- Job: takes torque from a servo's last pinion to the horn, stops the travel and turns the position sensor.
- Datum: z = 0 at the lower limit for its gear; z up.
- Horn: 21-tooth spline, 4.9 mm across, M2 screw, top at z = 9.9.
- Pinion: 9 teeth, module 0.3, 20°, shift +0.45, centres 6.0 mm, teeth z = -0.25 to 2.05. Step 3.44:1.
- Upper bearing: bore 5, z = 3.8 to 5.8, inner ring 5.9 mm across.
- Lower bearing: bore 1.5, width 2.5, top z = -3.4, inner ring 2.8 mm across. It takes the push that fits a horn.
- A free gear, bore 2.0, turns round this axis between z = -3.4 and 0.
- Stop track in the cover: 225° long, centred opposite the pinion, radius 4.1 to 4.95, z = 2.3 to 3.8; travel ±95°.
- Sensor: D-hole 1.5 mm, flat 0.44 from the axis, z = -9.5 to -6.5; the flat must keep a fixed angle to the stop.
- Loads: 0.147 N m, 14.7 N sideways at the horn.
- 50,000 a year.

Sensor flat and stop must keep their angle, so spline, gear, lug and spindle are one piece. Metal injection moulding forms the teeth, spline and lug together. Stainless 420 then hardens for the 31.6 N on the gear teeth, kept to about 34 HRC to suit the tapped hole.

Centres of 6.0 mm at module 0.3 allow 40 teeth, so the gear has 31, shifted -0.45, with a 2.0 mm face. A recess 1.2 mm deep underneath thins the disc.

The journals are ground to 4.995 and 1.495 mm and slide into the bearings, so assembly never presses through the balls. Between them a 1.97 mm axle carries the free gear. Its lower shoulder stands on the small bearing's inner ring, so a push on the horn misses that gear. The 5.6 mm hub ends 0.15 mm below the upper bearing, as end play.

The lug is 35° wide: 225° less 190°. It covers teeth that never mesh. The flat lies opposite, 0.45 mm from the axis.

CAD program (build123d, mm):

```python
"""Output shaft. Spline, gear, stop lug and spindle are one piece, so the flat that turns the potentiometer always lies opposite the lug."""

import math
from collections import namedtuple
from build123d import *

HIGH_SEAM_Z = 15.3
TURRET_Z = 25.7
SPLINE_Z = 29.0
WALL = 0.8
JOURNAL_PLAY = 0.005
Stage = namedtuple("Stage", "module pinion wheel shift face thinning")
STAGE_1 = Stage(0.15, 11, 59, 0.5, 0.7, 0.02)
STAGE_2 = Stage(0.2, 12, 48, 0.5, 0.8, 0.02)
STAGE_3 = Stage(0.2, 15, 45, 0.5, 1.0, 0.02)
STAGE_4 = Stage(0.3, 9, 31, 0.45, 2.0, 0.01)
PRESSURE_ANGLE = 20
WHEEL_GAP = 0.25  # between wheels that pass over each other
END_PLAY = 0.15  # of the output between its bearings
RUNNING_PLAY = 0.03  # of the free gear on its axle
UPPER_BEARING = (5, 8, 2)  # MR85: bore, outside, width; static rating 120 N
LOWER_BEARING = (1.5, 6, 2.5)  # 601X, static rating 98 N: it takes the push that fits a horn
SPIGOT_HEIGHT = 0.4
BOSS_HEIGHT = 0.15
DECK_Z = HIGH_SEAM_Z + SPIGOT_HEIGHT
GEAR_1_Z = DECK_Z + BOSS_HEIGHT
GEAR_2_Z = GEAR_1_Z + STAGE_1.face + WHEEL_GAP
GEAR_3_Z = GEAR_2_Z + STAGE_2.face + WHEEL_GAP
OUTPUT_Z = GEAR_3_Z + STAGE_3.face + WHEEL_GAP
UPPER_BEARING_Z = TURRET_Z - WALL - UPPER_BEARING[2]
SPLINE_D, SPLINE_ROOT_D, SPLINE_TEETH, SPLINE_CHAMFER = 4.9, 4.3, 21, 0.2
HORN_THREAD_D, HORN_THREAD_PITCH, HORN_MOUTH_D = 2, 0.4, 2.3
HORN_THREAD_DEPTH, HORN_DRILL_DEPTH = 3.8, 5
SPLINE_LENGTH, HUB_D = 4, 5.6
JOURNAL_D = UPPER_BEARING[0] - JOURNAL_PLAY
HUB_TOP_Z = UPPER_BEARING_Z - END_PLAY
OUTPUT_RECESS_D, OUTPUT_RECESS_HUB_D, OUTPUT_RECESS_DEPTH = 6.8, 3.2, 1.2
LUG_R, LUG_ANGLE, LUG_STEP = 4.85, 35, 0.1  # the stop lug, whose top lies a step under the hub's
GEAR_2_BORE, SPINDLE_D, SPINDLE_LENGTH, SPINDLE_POINT = 2, LOWER_BEARING[0], 9, 0.35
SPINDLE_FLAT, SPINDLE_FLAT_LENGTH = 0.45, 2.8  # from the axis
UP = (0, 0, 1)


def polar(radius, angle):
    return radius * math.cos(angle), radius * math.sin(angle)


def involute_teeth(module, count, shift, thinning, addendum=1.0):
    """Outline of a spur gear, with a tooth on +x."""
    pitch_r, alpha = module * count / 2, math.radians(PRESSURE_ANGLE)
    base_r, root_r, tip_r = pitch_r * math.cos(alpha), pitch_r - (1.25 - shift) * module, pitch_r + (addendum + shift) * module
    thickness = module * (math.pi / 2 + 2 * shift * math.tan(alpha)) - thinning

    def half_angle(radius):
        roll = math.acos(min(1, base_r / radius))
        return thickness / (2 * pitch_r) + math.tan(alpha) - alpha - math.tan(roll) + roll

    radii = [root_r + (tip_r - root_r) * k / 5 for k in range(6)]
    rising, falling = ([polar(r, side * half_angle(r)) for r in radii] for side in (-1, 1))
    with BuildLine() as tooth:
        Spline(rising)
        Line(rising[-1], falling[-1])
        Spline(falling)
        Line(falling[0], polar(root_r, 2 * math.pi / count - half_angle(root_r)))
    return Face(Wire([edge.rotate(Axis.Z, 360 * k / count) for k in range(count) for edge in tooth.edges()]))


def wheel_outline(stage):
    return involute_teeth(stage.module, stage.wheel, -stage.shift, stage.thinning)


def sector(radius, angle, middle):
    """A slice of a disc, so many degrees wide about the bearing middle."""
    with BuildSketch() as outline:
        with BuildLine():
            rim = CenterArc((0, 0), radius, middle - angle / 2, angle)
            Polyline(rim @ 1, (0, 0), rim @ 0)
        make_face()
    return outline.sketch


def spindle_profile(stock=0.0):
    """Radius and height along the spindle, from its point: the journal in the lower bearing, the shoulder that stands on it, and the second gear's axle."""
    r, axle_r = (SPINDLE_D - JOURNAL_PLAY) / 2 + stock, (GEAR_2_BORE - RUNNING_PLAY) / 2 + stock
    shoulder_z = DECK_Z - OUTPUT_Z - stock
    return [(r - SPINDLE_POINT, -SPINDLE_LENGTH), (r, SPINDLE_POINT - SPINDLE_LENGTH), (r, shoulder_z), (axle_r, shoulder_z), (axle_r, 0)]


def output_blank(journal_stock=0.0, spindle_stock=0.0):
    """The output shaft without its hole and flat. The gear stands on z = 0, with a tooth on +x and the stop lug on -x."""
    hub_top, top = HUB_TOP_Z - OUTPUT_Z, SPLINE_Z - OUTPUT_Z
    spline_z, journal_r = top - SPLINE_LENGTH, JOURNAL_D / 2 + journal_stock
    # Spline and gear are formed by metal injection moulding, as this shop has no hob for the spline
    with BuildPart() as shaft:
        with BuildSketch(Plane.XY.offset(spline_z)):
            Polygon(*[polar((SPLINE_ROOT_D if k % 2 else SPLINE_D) / 2, k * math.pi / SPLINE_TEETH) for k in range(2 * SPLINE_TEETH)], align=None)
        extrude(amount=SPLINE_LENGTH)
        with BuildSketch(Plane.XZ):
            land_r = SPLINE_D / 2 - SPLINE_CHAMFER
            Polygon((land_r, top), (land_r + 1, top - 1), (land_r + 1, top), align=None)
        revolve(axis=Axis.Z, mode=Mode.SUBTRACT)
        with BuildSketch(Plane.XZ):  # spindle, hub and journal
            Polygon((0, -SPINDLE_LENGTH), *spindle_profile(spindle_stock), (HUB_D / 2, 0), (HUB_D / 2, hub_top), (journal_r, hub_top), (journal_r, spline_z), (0, spline_z), align=None)
        revolve(axis=Axis.Z)
        extrude(wheel_outline(STAGE_4), STAGE_4.face, UP)
        extrude(sector(LUG_R, LUG_ANGLE, 180), hub_top - LUG_STEP, UP)  # over teeth that never mesh
        with BuildSketch():
            Circle(OUTPUT_RECESS_D / 2)
            Circle(OUTPUT_RECESS_HUB_D / 2, mode=Mode.SUBTRACT)
        extrude(amount=OUTPUT_RECESS_DEPTH, mode=Mode.SUBTRACT)
    return shaft.part


with BuildPart() as shaft:
    add(output_blank())
    with Locations((0, 0, SPLINE_Z - OUTPUT_Z)):
        CounterSinkHole(HORN_THREAD_D / 2, HORN_MOUTH_D / 2, HORN_THREAD_DEPTH, 90)
        Hole((HORN_THREAD_D - HORN_THREAD_PITCH) / 2, HORN_DRILL_DEPTH)
    with Locations((SPINDLE_FLAT, 0, -SPINDLE_LENGTH)):
        Box(SPINDLE_D, SPINDLE_D, SPINDLE_FLAT_LENGTH, align=(Align.MIN, Align.CENTER, Align.MIN), mode=Mode.SUBTRACT)

result = shaft.part
```
